This door covers the cell in a toy robot's back and should look like its backpack; we need 150,000 a year. Measure from the screw axis on the flat seat. The seat runs from 6 mm below to 48 mm above it and is 60 mm across at its widest. A slot at the top, 12 mm wide and open 1.7 mm off the seat, runs 1.9 mm up past the seat's edge and takes the door's upper edge as it slides up 2.4 mm. The torso has a pilot for a 2.6 x 12 mm captive screw, waisted to 1.8 mm for 7 mm under its head. Over the pilot lies a slot 3.1 mm wide and 5.5 mm deep that runs 2.4 mm down, so that the undone screw slides along with the door. The cell (31.5 x 20 mm) is centred 25.5 mm up and 2 mm to the robot's left, and its face stands 8.6 mm off the seat; it lies on 2.4 mm foam, squeezed to 1.6 mm, that keeps it against the door. An upright charging socket sits 16 mm up and 20.5 mm to the right, with its mouth 8 mm off the seat; its plug's grip is 7 x 10.6 mm. A 525 g robot will fall on this door, and a child mustn't open it without a tool.

Falls and daily handling call for a tough plastic, so it's an injection moulded ABS shell with 1.8 mm walls. A tab 11.4 mm wide and 1.5 mm thick reaches 1.7 mm into the slot, less than the 2.4 mm slide, so the door comes free once the screw is undone. The screw sits in a recess with a 1.6 mm floor. Its hole is 2.2 mm: the thread cuts its way through once, and then the waist runs free and the screw can't drop out.

A raised ridge across the back stiffens the door and belongs to the backpack's look. It makes no room for a thicker cell: its hollow is only about 4 mm wide, and the 20 mm cell bears on the shell beside it, about 8.6 mm off the seat. The charging window is 7.6 x 11.2 mm, 0.3 mm clear of the grip on each side. The spoiler at the top stands 29 mm off the seat, so it takes the knock of a fall on the back. It's cored out to walls of about 1.7 mm, and the corner under it is rounded to 0.8 mm, because the knock bends it there.

The model, in CadQuery:

```python
"""Battery door.

X runs to the robot's left and Y up, with the screw's axis at X = 0, Y = 209; the seat is Z = 0.
The forms are drawn with the outside toward +Z; the last step mirrors the door, so that its outside faces -Z, the robot's rear.
"""

import cadquery as cq
import math


def paired(half):
    """A whole outline from its right half."""
    return half + [(-p[0], *p[1:]) for p in half[::-1] if p[0]]


WALL = 1.8
DRAFT = 1.5
CORNER = 0.8
SKIRT = 14  # how far the forms run on under the parting
DOOR_HOLE = 2.2
FLOOR = 1.6  # under a screw's head
PACK_TOP = 257.2
PACK_SCREW = (0, 209)
PACK = paired([(19, 203, 2), (29, 221, 6), (30, 246.5), (25.3, 252.5), (24.8, PACK_TOP)])
PACK_ROWS = [(201, 21, 6, 3, 2.5), (213, 27, 9.6, 4, 3), (222, 31, 10.3, 5, 3.5), (236, 32, 10.5, 5, 3.5), (250, 32, 10.3, 5, 3.5), (261, 30, 8.5, 5, 3)]
PACK_RIDGE, SPOILER, SPOILER_OUT = (-28.5, 28.5, 232, 241), (-24.4, 24.4, 249.8, 256.6), 29
PACK_VENT = [(9.5, 205.8), (16.6, 205.4), (20.5, 212), (16.5, 209.2), (9.5, 209.2)]
CHARGE_AT = (-20.5, 225)


def moved_in(points, by):
    """The corners of an anticlockwise polygon whose sides are each moved inward by their own distance."""
    lines = []
    for a, b, d in zip(points, points[1:] + points[:1], by):
        way = (b - a) / abs(b - a)
        lines.append((a + 1j * way * d, way))
    return [p + u * ((q - p) * v.conjugate()).imag / (u * v.conjugate()).imag for (p, u), (q, v) in zip(lines[-1:] + lines, lines)]


def rim(outline, less, z):
    """A closed wire at height z, less inside an outline of (x, y) or (x, y, corner radius)."""
    points = [complex(*p[:2]) for p in outline]
    if sum((a.conjugate() * b).imag for a, b in zip(points, points[1:] + points[:1])) < 0:
        return rim(outline[::-1], less, z)
    points, corners, edges = moved_in(points, [less] * len(points)), [], []
    at = lambda p: cq.Vector(p.real, p.imag, z)
    for k, (p, given) in enumerate(zip(points, outline)):
        come, go = p - points[k - 1], points[(k + 1) % len(points)] - p
        turn = math.atan2((go / come).imag, (go / come).real)
        radius = max(given[2] - less * math.copysign(1, turn), 0.3) if len(given) > 2 else 0
        back = min(radius * math.tan(abs(turn) / 2), 0.48 * abs(come), 0.48 * abs(go))
        a, b = p - come / abs(come) * back, p + go / abs(go) * back
        corners.append((a, (a + b) / 2 + (p - (a + b) / 2) * math.cos(turn / 2) / (1 + math.cos(turn / 2)), b))
    for (a, middle, b), following in zip(corners, corners[1:] + corners[:1]):
        if a != b:
            edges.append(cq.Edge.makeThreePointArc(at(a), at(middle), at(b)))
        edges.append(cq.Edge.makeLine(at(b), at(following[0])))
    return cq.Wire.assembleEdges(edges)


def slab(outline, top=70, base=2 - SKIRT, less=0, draft=DRAFT, at=0, bevel=(0, 0)):
    """A drafted prism that has its outline at height at. A negative draft widens it upward; bevel is (inward, down)."""
    lean = lambda z: less + (z - at) * math.tan(math.radians(draft))
    levels = [(lean(base), base), (lean(top - bevel[1]), top - bevel[1])] + [(lean(top) + bevel[0], top)] * (bevel[1] > 0)
    return cq.Solid.makeLoft([rim(outline, d, z) for d, z in levels], True)


def pocket(outline, top, base=2 - SKIRT, less=0, draft=DRAFT, at=0):
    """A slab of the mould's steel with round corners and a round edge at its narrow end, so that it leaves no notch."""
    steel = slab([(*p[:2], max([*p[2:], less + CORNER + 0.6])) for p in outline], top, base, less, draft, at)
    return cq.Workplane(obj=steel).faces(">Z" if draft > 0 else "<Z").edges().fillet(CORNER)


def oblong(x0, x1, y0, y1, radius=0):
    return [(x, y, radius) if radius else (x, y) for x, y in ((x0, y0), (x1, y0), (x1, y1), (x0, y1))]


def both_sides(outline):
    return [outline, [(-p[0], *p[1:]) for p in outline]]


def row_at(rows, y):
    """The row at y, on curves that pass through the given rows and never overshoot them."""
    rates = [[(v - u) / (b[0] - a[0]) for u, v in zip(a, b)] for a, b in zip(rows, rows[1:])]
    slopes = [rates[0], *([2 * p * q / (p + q) if p * q > 0 else 0 for p, q in zip(a, b)] for a, b in zip(rates, rates[1:])), rates[-1]]
    k = sum(r[0] <= y for r in rows[1:-1])
    h = rows[k + 1][0] - rows[k][0]
    t = (y - rows[k][0]) / h
    return [(1 + 2 * t) * (1 - t) ** 2 * a + t * (1 - t) ** 2 * h * p + t * t * (3 - 2 * t) * b + t * t * (t - 1) * h * q for a, b, p, q in zip(rows[k], rows[k + 1], slopes[k], slopes[k + 1])]


def facets(rows, y, draft):
    """The six corners of a half section, from foot to foot; between them lie flank, chamfer, crown, chamfer and flank."""
    before, (_, x0, x1, high, c0, c1, e0, e1), after = (row_at(rows, y + d) for d in (-1, 0, 1))
    lean0, lean1 = (math.tan(math.radians(draft)) * math.hypot(1, (after[i] - before[i]) / 2) for i in (1, 2))
    return [complex(x1 + lean1 * SKIRT, -SKIRT), complex(x1 - lean1 * (high - e1), high - e1), complex(x1 - lean1 * (high - e1) - c1, high),
            complex(x0 + lean0 * (high - e0) + c0, high), complex(x0 + lean0 * (high - e0), high - e0), complex(x0 - lean0 * SKIRT, -SKIRT)]


def hull(rows, less=0, crisp=(3, 3, 3), draft=3):
    """A smooth half body along Y, less inside the rows (y, x0, x1, height, chamfers along x at x0 and x1, chamfers down at x0 and x1).
    crisp: how flat its flanks, chamfers and crown are, from 1 (round) up."""
    low, high, net = rows[0][0], rows[-1][0], []
    count = round((high - low) / 2)
    for y in (low + (high - low) * k / count for k in range(count + 1)):
        before, shape, after = (facets(rows, y + d, draft) for d in (-2, 0, 2))
        drifts = [(after[n] + after[n + 1] - before[n] - before[n + 1]) / 8 * abs(shape[n + 1] - shape[n]) / (shape[n + 1] - shape[n]) for n in range(5)]
        corners = moved_in(shape, [less * math.hypot(1, drift.imag) for drift in drifts] + [0])
        under = lambda foot, knee: knee + (foot - knee) * min(2 * max(knee.imag, 0.5) / (knee.imag + SKIRT), 0.9)
        corners, line = [under(corners[0], corners[1]), *corners[1:5], under(corners[5], corners[4]), corners[5]], [corners[0]]
        for a, b, n in zip(corners, corners[1:], (*crisp, *crisp[1::-1], 1)):
            line += [a + (b - a) * m / n for m in range(n)]
        line.append(corners[-1])
        for _ in range(2):  # round the corners off
            line = [line[0], *(a + (b - a) * t for a, b in zip(line, line[1:]) for t in (0.25, 0.75)), line[-1]]
        net.append([cq.Vector(p.real, y, p.imag) for p in line])
    skin = cq.Face.makeSplineApprox(net, tol=0.15, minDeg=3)
    first, *feet, last = sorted(skin.Edges(), key=lambda e: e.Center().y)
    ends = [first, last]
    bases = [cq.Edge.makeLine(end.startPoint(), end.endPoint()) for end in ends]
    caps = [cq.Face.makeFromWires(cq.Wire.assembleEdges(edges)) for edges in (*zip(ends, bases), [*feet, *bases])]
    return cq.Solid.makeSolid(cq.Shell.makeShell([skin, *caps])).fix()


def centred(rows):
    """Rows (y, half width, height, chamfer along x, chamfer down) of a body that is the same left and right."""
    return [(y, -half, half, high, c, c, e, e) for y, half, high, c, e in rows]


def below(level=0):
    """All that lies under a flat parting."""
    return cq.Solid.makeBox(600, 800, 80, cq.Vector(-300, -300, level - 80))


def sunk(skin, outline, at):
    """What lies over a skin within an outline: it is cut from a larger one to leave a recess."""
    return cq.Workplane(obj=slab(outline, at + 20, at - 14, draft=-3, at=at)).cut(skin)


def moulding(forms):
    """A moulded piece: its outside less its inside."""
    outside, inside = forms()
    return outside.cut(inside)


def battery_door_forms():
    """The backpack: its tab slides up into the slot in the torso, and one captive screw holds it."""
    notch = paired([(4.2, PACK_SCREW[1] - 3.2), (6.5, PACK_SCREW[1] + 3.2)])
    outside = (
        cq.Workplane(obj=hull(centred(PACK_ROWS)))
        .intersect(cq.Workplane(obj=slab(PACK, 20)))
        .union(slab(oblong(*PACK_RIDGE), 13.3, 4, draft=4, at=8, bevel=(1.6, 1.8)))
        .union(slab(oblong(*SPOILER, 2.5), SPOILER_OUT, 3, draft=1, at=3, bevel=(1.2, 1.6)))
        .union(slab(oblong(-5.7, 5.7, PACK_TOP - 1, PACK_TOP + 1.7), 1.5))
    )
    outside = (
        outside.edges()
        .filter(lambda e: abs(e.positionAt(0.5).x) < 0.3 and abs(e.positionAt(0.5).y - SPOILER[2]) < 0.3)
        .fillet(CORNER)  # under the spoiler, which takes the knock of a fall
        .cut(pocket(notch, 20, FLOOR, draft=-2))
    )
    vent_floor = hull(centred(PACK_ROWS), 0.6)
    for vent in both_sides(PACK_VENT):
        outside = outside.cut(sunk(vent_floor, vent, 7))

    inside = (
        cq.Workplane(obj=hull(centred(PACK_ROWS), WALL))
        .intersect(cq.Workplane(obj=slab(PACK, 20, less=WALL)))
        .union(slab(oblong(*PACK_RIDGE), 11.3, 4, 2.4, 4, 8))
        .union(pocket(oblong(*SPOILER, 2.5), SPOILER_OUT - 2, 3, 1.7, 1, 3))
        .union(below())
        .cut(slab(notch, 20, 0, -1.6, -2))
        .union(cq.Solid.makeCylinder(DOOR_HOLE / 2, FLOOR + 2, cq.Vector(*PACK_SCREW, -1)))
        .union(slab(oblong(CHARGE_AT[0] - 3.8, CHARGE_AT[0] + 3.8, CHARGE_AT[1] - 5.6, CHARGE_AT[1] + 5.6, 1.5), 14, 3, draft=3, at=10))  # lets the plug's grip in
    )
    return outside, inside


part = moulding(battery_door_forms)

result = part.mirror("XY")
```
